Closes the outer end of a drone's arm and holds its navigation lamp. Datum: the motor's vertical axis crossing the arm's axis, x outward, z up.

- Motor mount: a 40 mm bore, open from x = 14 to its end face at x = 29. A 3.3 mm hole comes up through its underside at x = 22, for a 2.9 mm tapping screw.
- Lamp: a 20 mm round board, 4 mm high with its LED, facing up. It sits under a clear dome 33 mm across, which stands 18.5 mm above its own rim.
- Lamp lead: 1.6 mm, arriving along the arm.
- The motor is overhead: keep cap and dome below z = 37.
- Rain, dust and knocks in handling.
- Yearly need: 200.

A hollow, round-nosed shell with a lamp seat across its top would need cores or two halves if moulded. At 200 a year I print it in PA12 powder, which needs no supports. The loose powder leaves through the open spigot.

The spigot is 39.6 mm across and enters the mount's bore by 14 mm. Its wall is 6.5 mm thick, so that the tapping screw has nylon to bite in; a 2.3 mm pilot hole is printed. The spigot's 26.6 mm bore lets the lead through.

Outside, the cap is 44 mm across with 2 mm walls and ends in a hemisphere at x = 86, with no corner to catch. Above z = 14 it is left solid before and behind the lamp's recess, up to 8 mm thick.

The lamp's seat is at x = 57, z = 16. A 33.3 mm recess with a 2 mm rim locates the dome, whose top reaches z = 34.5, below the motor. The dome has 0.15 mm of play all round, so it is glued in with an unbroken bead, which holds it and keeps the rain out; the lamp's board is glued to the seat. A 4 mm hole in the seat brings the lead up to the lamp's board.

CAD program (CadQuery, mm):

```python
"""End cap."""

import math

import cadquery as cq

TAPPING_PILOT = 2.3
MOUNT_L = 58
MOUNT_STOP = 14
MOUNT_WAY = 40
CAP_SCREW_X = 22
CAP_D, CAP_TIP, CAP_WALL, CAP_SPIGOT_WALL = 44, 86, 2, 6.5
LAMP_X = 57
LAMP_Z = 16
LAMP_D = 33
LAMP_SKIRT = 2
LED_D = 20

start, centre, spigot = MOUNT_L / 2, CAP_TIP - CAP_D / 2, MOUNT_WAY / 2 - 0.2
outer_r, inner_r = CAP_D / 2, CAP_D / 2 - CAP_WALL
diagonal = math.sqrt(0.5)

room = (
    cq.Workplane("XY")
    .moveTo(start + CAP_WALL, 0)
    .lineTo(start + CAP_WALL, inner_r)
    .lineTo(centre, inner_r)
    .threePointArc((centre + inner_r * diagonal, inner_r * diagonal), (centre + inner_r, 0))
    .close()
    .revolve(360, (0, 0, 0), (1, 0, 0))
    .cut(cq.Workplane("XY", origin=(0, 0, LAMP_Z - CAP_WALL)).rect(2 * CAP_TIP, CAP_D).extrude(CAP_D))
)

cap = (
    cq.Workplane("XY")
    .polyline([
        (CAP_TIP, 0),
        (MOUNT_STOP + 1, 0),
        (MOUNT_STOP + 1, spigot - 1),
        (MOUNT_STOP + 2, spigot),
        (start, spigot),
        (start, outer_r),
        (centre, outer_r),
    ])
    .threePointArc((centre + outer_r * diagonal, outer_r * diagonal), (CAP_TIP, 0))
    .wire()
    .revolve(360, (0, 0, 0), (1, 0, 0))
)
cap = cap.union(
    cq.Workplane("XY", origin=(LAMP_X, 0, 0)).circle(LAMP_D / 2 + CAP_WALL).extrude(LAMP_Z + LAMP_SKIRT)
)
cap = cap.cut(cq.Workplane("XY", origin=(LAMP_X, 0, LAMP_Z)).circle(LAMP_D / 2 + 0.15).extrude(CAP_D))
cap = cap.cut(room)
cap = cap.cut(cq.Workplane("YZ").circle(spigot - CAP_SPIGOT_WALL).extrude(start + CAP_WALL))
# the lamp's lead
cap = cap.cut(cq.Workplane("XY", origin=(LAMP_X - LED_D / 4, 0, LAMP_Z)).circle(2).extrude(-2 * CAP_WALL))
cap = cap.cut(cq.Workplane("XY", origin=(CAP_SCREW_X, 0, 0)).circle(TAPPING_PILOT / 2).extrude(-CAP_D))

result = cap
```
